End cap for the cable end of a static eliminator bar. It closes the housing, carries the supply plug and takes the mounting bracket.

Datum: x = 0 at the cap's outer face, negative into the bar; y from the bar's front; z from mid-plane. The housing ends at x -6.5, spans y 12.2 to 45.5 and z ±11.5 (±10.9 under the cover, up to y 21), and has a mounting groove 3 mm wide and 1.3 mm deep along each flank from y 37.5, which the cap continues, and screw pilots at y 25.5 and 43.2, z ±5, for 2.2 x 13 pan heads (4.2 across, 1.8 high) that may enter 9 mm. A steel cover ends at x -7; its front is at y 0 and spans z ±10, from where its flanks widen to z ±11.5 at y 8 and run back to y 20.8. A slot 4.8 mm wide runs along the middle of its front from the end to x -21. Cover its last 15 mm.

The plug's axis is at y 8.2, z 0: M10 thread with a flat 4.2 mm from the axis, for a 2 mm wall, nut outside. Its wires coil behind it. The bracket swings about y 38, z 0 on a 4.1 mm hole and is clamped by two M3 screws at z ±5.8, 105 N each, undone at every re-aiming. V-0, 10,000 a year.

The cap joins a solid end plate for the screws to a thin hood for the cover and wires. Injection moulding in PC-ABS V0 makes both in one piece.

The plate is 6.5 mm thick round the screws and inserts and cored to 2 mm over most of the rest, which leaves room for the coil and keeps sinks to the solid pads. There almost 5 mm of plastic stands between holes and edges, and the outer face will sink a little round the screw heads and under the bracket. The hood reaches 22 mm back, and two ribs inside bear on the steel cover. On the flanks the hood's edge stays at x -22 as far as y 21, just past the cover's rear edge, and then slants to the plate at y 23.5. If it slanted from y 12.8 on, it would cover only 3.4 mm at the cover's rear edge, not 15. The ribs' tops rise 0.1 mm from x -6.5 to x -2, since tops that fell there would catch the mould's core. Screw seats are sunk 2.5 and 2 mm, so the 1.8 mm heads lie below the face and the screws enter no more than 9 mm.

The plug's hole is 10.2 mm with a flat, which stops the plug turning as its nut is tightened. A 4 mm pin, 3 mm long, is the bracket's pivot.

M3 threads cut in plastic would wear with re-aiming, so the holes take brass inserts set from inside. Their 5.5 mm heads pull against the plastic: 105 N on about 11 mm² is 10 MPa. A 4 mm vent opens through the front.

The part in build123d (millimetres):

```python
"""End cap for the cable end, on the brief's datum. inlet stays False: its branches make the cap for the bar's other end, where HOOD_Y must start at 12.8 to clear a hatch."""

from build123d import *

DRAFT = 1
WALL = 2
PLAY = 0.1
HALF = 11.5
BACK = 45.5
CAP_PLATE = 6.5
ROOM_BACK = BACK - WALL
GROOVE_Y, GROOVE_W, GROOVE_Z, RAIL_Z, RAIL_CHAMFER = 37.5, 3, 10.2, 11.2, 2
SCREW_YS = (25.5, 43.2)
SCREW_Z = 5
SCREW_D = 2.2
PLUG_THREAD = 10
PLUG_FLAT = 4.2
CAP_L, CAP_FRONT, CAP_CORNER, CAP_CREASE, CAP_HALF, CAP_R, CAP_ROUND = 22, -4, 11.6, 3.5, 13.9, 3, 2
HOOD_Y = (21, 23.5)  # the hood's edge on the flanks: at its mouth, past the steel cover's rear edge, and at the plate
NOTCH_W, NOTCH_DEPTHS = 4.8, (2.5, 2)
MOUNT_Y, MOUNT_Z, INSERT_D, INSERT_L, INSERT_HEAD, INSERT_LIP = 38, 5.8, 4, 5, (5.5, 0.6), 1
VENT_X, VENT_D = -7, 4
PORT_Y = 8.2
PORT_D = 14
PORT_MOUTH = 15.6
PORT_FLATS = 12
FLATS_FROM = 3.5
KEEPER_KINK = 21
KEEPER = [(13, -3), (20.5, -8.5), (29, -8.5), (29, 4), (24.5, 8.5), (20.5, 8.5), (13, 3)]
PIVOT_D = 4
PIVOT_L = 3


def mirrored(half):
    """A whole outline from its upper half."""
    return half + [(u, -v) for u, v in reversed(half) if v]


def across(x, way=1):
    """The plane across the bar at x, with y as its first axis, facing along way."""
    return Plane((x, 0, 0), x_dir=(0, 1, 0), z_dir=(way, 0, 0))


def facing(y, way=1):
    """The plane along the bar at y, with x as its first axis, facing along way."""
    return Plane((0, y, 0), x_dir=(1, 0, 0), z_dir=(0, way, 0))


def row(places, v=0):
    return Locations(*[(u, v) for u in places])


def span(u0, u1, v0, v1, mode=Mode.ADD):
    """A rectangle between two pairs of limits."""
    with Locations(((u0 + u1) / 2, (v0 + v1) / 2)):
        Rectangle(abs(u1 - u0), abs(v1 - v0), mode=mode)


RAIL = [(GROOVE_Y, HALF), (GROOVE_Y + 0.3, GROOVE_Z), (GROOVE_Y + GROOVE_W - 0.3, GROOVE_Z), (GROOVE_Y + GROOVE_W, RAIL_Z),
        (BACK - RAIL_CHAMFER, RAIL_Z), (BACK, RAIL_Z - RAIL_CHAMFER), (BACK + 0.2, 0)]
SCREWS = [(y, z) for y in SCREW_YS for z in (SCREW_Z, -SCREW_Z)]
HOOD = mirrored([(CAP_FRONT, CAP_CORNER), (CAP_CREASE, CAP_HALF), (HOOD_Y[1] + 0.3, CAP_HALF)])
HOOD_INSIDE = [(CAP_FRONT + WALL, CAP_CORNER - 1.4), (CAP_CREASE + 0.3, CAP_HALF - WALL)]
inlet = False

notches = [(y, z, depth) for y, depth in zip(SCREW_YS, NOTCH_DEPTHS) for z in (SCREW_Z, -SCREW_Z)]
if inlet:
    del notches[1]
with BuildPart() as cap:
    with BuildSketch(across(-CAP_PLATE)):
        Polygon(*mirrored([(HOOD_Y[0], HALF), *RAIL]), align=None)
    extrude(amount=CAP_PLATE, taper=DRAFT)
    with BuildSketch(facing(0)):
        for side in (1, -1):
            Polygon(*[(x, side * z) for x, z in ((-2.5, HALF + 0.5), (0, HALF - 2), (0, HALF + 0.5))], align=None)
    extrude(amount=BACK + 1, mode=Mode.SUBTRACT)
    with BuildSketch():
        Polygon((-1.5, BACK + 0.5), (0, BACK - 1), (0, BACK + 0.5), align=None)
    extrude(amount=HALF, both=True, mode=Mode.SUBTRACT)
    with BuildPart() as hood:
        with BuildSketch(across(-CAP_L)) as section:
            Polygon(*HOOD, align=None)
            fillet(section.vertices().group_by(Axis.X)[0], CAP_R)
        extrude(amount=CAP_L, taper=DRAFT)
        fillet(hood.faces().sort_by(Axis.X)[-1].edges().sort_by(Axis.Y)[:-1], CAP_ROUND)
        with BuildSketch():
            Polygon((-CAP_L, HOOD_Y[0]), (-CAP_PLATE, HOOD_Y[1]), (-CAP_PLATE, BACK), (-CAP_L, BACK), align=None)
        extrude(amount=CAP_HALF, both=True, mode=Mode.SUBTRACT)
    # Inside: mouth over the steel cover, two ribs that bear on it, and coring round the screw pads
    with BuildSketch(across(-CAP_L)):
        Polygon(*mirrored([*HOOD_INSIDE, (BACK, CAP_HALF - WALL)]), align=None)
    extrude(amount=CAP_L - CAP_PLATE, taper=DRAFT, mode=Mode.SUBTRACT)
    with BuildSketch(across(-CAP_PLATE)):
        Polygon(*mirrored([*[(y + 0.3, z - 0.3) for y, z in HOOD_INSIDE], (21.7, CAP_HALF - WALL - 0.3), (21.7, 1.2), (30.3, 1.2), (30.3, 9.2), (34.2, 9.2),
                           (34.2, 1.4), (ROOM_BACK, 1.4)]), align=None)
        if inlet:
            span(21, SCREW_YS[0] - 2.4, 0, -9.2)
            span(SCREW_YS[0] + 2.4, 32, 0, -9.2)
    extrude(amount=CAP_PLATE - WALL, taper=DRAFT, mode=Mode.SUBTRACT)
    with BuildSketch(across(-1, -1)):
        for side in (1, -1):
            span(CAP_FRONT + 1, 1, side * 3.6, side * 5.2)
    extrude(amount=CAP_L - 3, taper=0.6)
    # The ribs' tops rise toward the end face, so that the core draws
    with BuildSketch():
        Polygon((-CAP_L, CAP_FRONT + WALL), (-CAP_L + 2, CAP_FRONT + WALL + 0.8), (-CAP_L + 5, 0), (-CAP_PLATE, 0), (-WALL, 0.1), (-WALL, 2), (-CAP_L, 2), align=None)
    extrude(amount=5.5, both=True, mode=Mode.SUBTRACT)
    if inlet:
        with BuildSketch(across(-WALL + 0.5, -1)):
            Polygon(*mirrored([(CAP_FRONT + 1.5, 5), (1, 5.4), (PORT_Y - 4, 9.3), (PORT_Y + 4, 9.3), (PORT_Y + 9.4, 4)]), align=None)
        extrude(amount=CAP_PLATE - WALL + 0.5, taper=DRAFT)
        with BuildSketch(across(-FLATS_FROM + 0.3)):
            with row([PORT_Y]):
                Circle(PORT_MOUTH / 2)
        extrude(amount=FLATS_FROM, taper=-DRAFT, mode=Mode.SUBTRACT)
        with BuildSketch(across(-CAP_PLATE)):
            with row([PORT_Y]):
                Circle(PORT_D / 2 + 0.25)
                Rectangle(PORT_MOUTH, PORT_FLATS + 0.4, mode=Mode.INTERSECT)
        extrude(amount=CAP_PLATE, taper=DRAFT, mode=Mode.SUBTRACT)
        with BuildSketch(across(-WALL)):
            Polygon(*KEEPER, align=None)
            offset(amount=0.3, kind=Kind.INTERSECTION)
            span(KEEPER_KINK + 0.3, BACK, -HALF, HALF, Mode.SUBTRACT)
        extrude(amount=WALL + 1, mode=Mode.SUBTRACT)
    else:
        with BuildSketch(facing(CAP_FRONT)):
            with row([VENT_X]):
                Circle(VENT_D / 2)
        extrude(amount=WALL + 0.6, mode=Mode.SUBTRACT)
        # The supply plug's hole, whose flat stops it turning, and the bracket's pivot
        with BuildSketch(across(-WALL)):
            with row([PORT_Y]):
                Circle(PLUG_THREAD / 2 + PLAY)
            span(PORT_Y + PLUG_FLAT + PLAY, BACK, -HALF, HALF, Mode.SUBTRACT)
        extrude(amount=WALL, taper=-DRAFT, mode=Mode.SUBTRACT)
        with BuildSketch(across(0)):
            with row([MOUNT_Y]):
                Circle(PIVOT_D / 2)
        extrude(amount=PIVOT_L, taper=DRAFT)
    # Screw notches and holes; seats for the bracket's inserts
    for y, z, depth in notches:
        out = Vector(1, 0) if y > MOUNT_Y else Vector(0, z / SCREW_Z)
        with BuildSketch(across(-depth)):
            SlotCenterPoint(Vector(y, z) + out * 5, (y, z), NOTCH_W)
        extrude(amount=depth, taper=-DRAFT, mode=Mode.SUBTRACT)
    with BuildSketch(across(-CAP_PLATE)):
        with Locations(*SCREWS):
            Circle(SCREW_D / 2 + 0.2)
        with Locations((MOUNT_Y, MOUNT_Z), (MOUNT_Y, -MOUNT_Z)):
            Circle(1.7)
    extrude(amount=CAP_PLATE, taper=0.55, mode=Mode.SUBTRACT)
    for r, depth in ((INSERT_D / 2 + 0.02, CAP_PLATE - INSERT_LIP), (INSERT_HEAD[0] / 2 + PLAY, CAP_PLATE - INSERT_LIP - INSERT_L + INSERT_HEAD[1])):
        with BuildSketch(across(-CAP_PLATE)):
            with Locations((MOUNT_Y, MOUNT_Z), (MOUNT_Y, -MOUNT_Z)):
                Circle(r)
        extrude(amount=depth, taper=0.55, mode=Mode.SUBTRACT)

result = cap.part
```
